Under a robot vacuum cleaner, this part closes the battery bay and holds up the pack. The datum is the middle of the bay on the floor's underside, x forward, y left and z up; the ground is at z −10.

The opening is 71.4 mm along x and 119.4 mm along y, with a side pocket reaching y 66.3. Screw bosses stand flush with the floor at y ±66.5, x 0, for screws with heads 2.4 mm high. The pack measures 68.6 × 116 × 40 mm and weighs 650 g. The bay's roof is at z 42.5 and has a 3 mm foam pad, to be squeezed by 1 mm. A switch pocket starts at y −73.3. Door sills scrape along x beneath the part, and jolts reach ten times gravity. The material must be flame class V-0. 100,000 a year.

The hatch is a plate 78 × 144 × 2 mm in flame-retardant ABS. It covers the opening and the side pocket and stops 1.3 mm short of the switch pocket. Its lower edge is bevelled for sills: the bevel starts 0.3 mm below the floor and runs in 2.5 mm to the underside, a slope of 34 degrees. A sill that scrapes along the floor would catch on an upright millimetre; the 0.3 mm that stays upright is less than the usual rounding of a sill's edge.

Three low ribs stand 0.5 mm above the plate. They put the pack's top at 40.5 mm, which squeezes the foam by 1 mm and stops rattling.

Two screws hold it, 133 mm apart. A jolt makes the pack weigh 64 N, and the moment at mid-span is 64 × (133/4 − 116/8) = 1,200 N mm. The bevels leave the underside 73 mm wide, and on a section of 73 × 2² / 6 = 49 mm³ that is 25 MPa, which ABS takes.

The screws' heads hang 4.4 mm below the floor, where a sill would hit them. Beside each, a runner slopes down at 15 degrees to 4.7 mm and carries the sill past.

The part is injection moulded, parted at its edge; ribs, runners and holes all draw straight up and down.

CAD program (CadQuery, mm):

```python
"""Battery hatch. The brief's datum lies at (-86, 0, 10) here, and the axes point the same way; the ground is at z 0."""

import math
import cadquery as cq

SIDES = (1, -1)  # left, right
DRAFT = 0.6  # ribs and runners
CLEAR = 3.2
FLOOR = 10
BAY_X = (-121, -51)
BAY_HALF = 59
HATCH_SCREWS = [(sum(BAY_X) / 2, s * 66.5) for s in SIDES]


def slope(degrees):
    return math.tan(math.radians(degrees))


def outline(z, inset):
    sketch = cq.Sketch().rect(BAY_X[1] - BAY_X[0] + 8 - 2 * inset, 144 - 2 * inset).vertices().fillet(6 - inset)
    return sketch.moved(cq.Location(cq.Vector(sum(BAY_X) / 2, 0, z)))


def rib(x, y, length, width, top, root):
    """True to size at the top, and wider toward the root."""
    growth = 2 * abs(root - top) * slope(DRAFT)
    return (
        cq.Workplane("XY", origin=(x, y, top))
        .rect(length, width)
        .workplane(offset=root - top)
        .rect(length + growth, width + growth)
        .loft(ruled=True)
    )


BATTERY_Z = FLOOR + 0.5

# the bevel starts so high that a sill slides on
hatch = (
    cq.Workplane("XY")
    .placeSketch(outline(FLOOR, 0.05), outline(FLOOR - 0.3, 0), outline(FLOOR - 2, 2.5))
    .loft(ruled=True)
)

for x, y in HATCH_SCREWS:  # runners carry a sill past the screws' heads
    runner = (
        cq.Workplane("XZ")
        .polyline([(x - 16, FLOOR - 1.5), (x - 4, FLOOR - 4.7), (x + 4, FLOOR - 4.7), (x + 16, FLOOR - 1.5)])
        .close()
        .extrude(80, both=True)
        .intersect(rib(x, y * 0.92, 40, 1.4, FLOOR - 5, FLOOR - 1))
    )
    hatch = hatch.union(runner)

for x in (BAY_X[0] + 5, sum(BAY_X) / 2, BAY_X[1] - 5):
    hatch = hatch.union(rib(x, 0, 1.4, 2 * (BAY_HALF - 1), BATTERY_Z, FLOOR - 1))

hatch = hatch.cut(
    cq.Workplane("XY", origin=(0, 0, FLOOR - 3)).pushPoints(HATCH_SCREWS).circle(CLEAR / 2).extrude(4)
)

result = hatch
```
